This shaft carries a belt pulley's torque, 3.2 N m at most and at up to 3,750 rpm, into the wave generator of a robot joint's reducer. Positions count from the reducer's input face, outward positive. The generator's D-shaped 8.03 mm bore, with a flat 0.5 mm deep, lies from −12 to −1 mm, or in six of the joints from −11 mm, and is bonded on. Its flat ends at −2.5 mm, and from there outward the bore is round. Ball bearings of 8 mm bore and 5 mm width sit at 1 to 6 and 16.5 to 21.5 mm. The 8 mm bore pulley rests against the outer bearing, ends at 32.2 mm and has an M4 set screw at 29.2 mm. The belt pulls with 200 N at 19.9 mm. We build thirteen a year.

Both hubs and both bearings have an 8 mm bore, so the shaft stays close to 8 mm from end to end. It is weakest at its flats. Taken as 7.5 mm round, they see 16 × 3,200 / (π × 7.5³) = 39 MPa of shear, which stainless steel 303 carries easily. It also turns cleanly and needs no coating on its fits.

The journal is 8.006 mm, a light press that leaves the small bearings their play. A collar 10 mm across, from −0.5 to 1 mm, stops the first bearing. Past the second, the shaft drops to 7.99 mm, so that the pulley slides on.

Each end has a flat 0.5 mm deep. One matches the generator's D bore. The other runs from 24.2 mm to the end and gives the set screw a seat. Both lie on the same side. The shaft is 43.2 mm long, from −11 to 32.2 mm, so that it doesn't stand out of the shorter generators.

CAD program (CadQuery, mm):

```python
"""Input shaft."""

import cadquery as cq

MINIATURE_PRESS = 0.006  # k5 on the journal of a miniature bearing, which leaves its balls their play
BOND_PLAY = 0.03  # between a shaft or seat and a hub or ring that slides on or in with retaining compound
INPUT_BEARING_BORE, INPUT_BEARING_WIDTH = 8, 5  # 688
GEAR_25_SHAFT = 8
FLAT = 0.5  # depth of the flat on a shaft
PULLEY_Z = 13.5
PULLEY_FLANGE = 1.2
PULLEY_FACE = 10.3
PULLEY_HUB_L = 6
PULLEY_L = 2 * PULLEY_FLANGE + PULLEY_FACE + PULLEY_HUB_L
SLEEVE_BEARING_Z = (1, 16.5)


def journal_r(bore):
    """A bearing is pressed on one ring only: the large ones slide onto their journals and are bonded."""
    return (bore + (-BOND_PLAY if bore > 10 else MINIATURE_PRESS)) / 2


def flat_on(d, z0, z1, side=-1):
    """The cutter for a flat on a shaft, on its -x or +x side."""
    return cq.Workplane("XY", origin=(side * (d - FLAT), 0, z0)).rect(d, 2 * d).extrude(z1 - z0)


INPUT_NOSE, INPUT_END, SLEEVE_END = -11, PULLEY_Z + PULLEY_L, SLEEVE_BEARING_Z[1] + INPUT_BEARING_WIDTH
JOURNAL_R, SHAFT_R = journal_r(INPUT_BEARING_BORE), GEAR_25_SHAFT / 2
INPUT_SHAFT = [(0, INPUT_NOSE), (SHAFT_R, INPUT_NOSE), (SHAFT_R, -0.5), (SHAFT_R + 1, -0.5), (SHAFT_R + 1, SLEEVE_BEARING_Z[0]),
               (JOURNAL_R, SLEEVE_BEARING_Z[0]), (JOURNAL_R, SLEEVE_END - 0.5),
               (SHAFT_R - 0.005, SLEEVE_END), (SHAFT_R - 0.005, INPUT_END), (0, INPUT_END)]

result = (
    cq.Workplane("XZ")
    .polyline(INPUT_SHAFT)
    .close()
    .revolve(360, (0, 0), (0, 1))
    .faces("<Z or >Z")
    .edges()
    .chamfer(0.4)
    .cut(flat_on(GEAR_25_SHAFT, INPUT_NOSE, -2))
    .cut(flat_on(GEAR_25_SHAFT, INPUT_END - PULLEY_HUB_L - 2, INPUT_END))
)
```
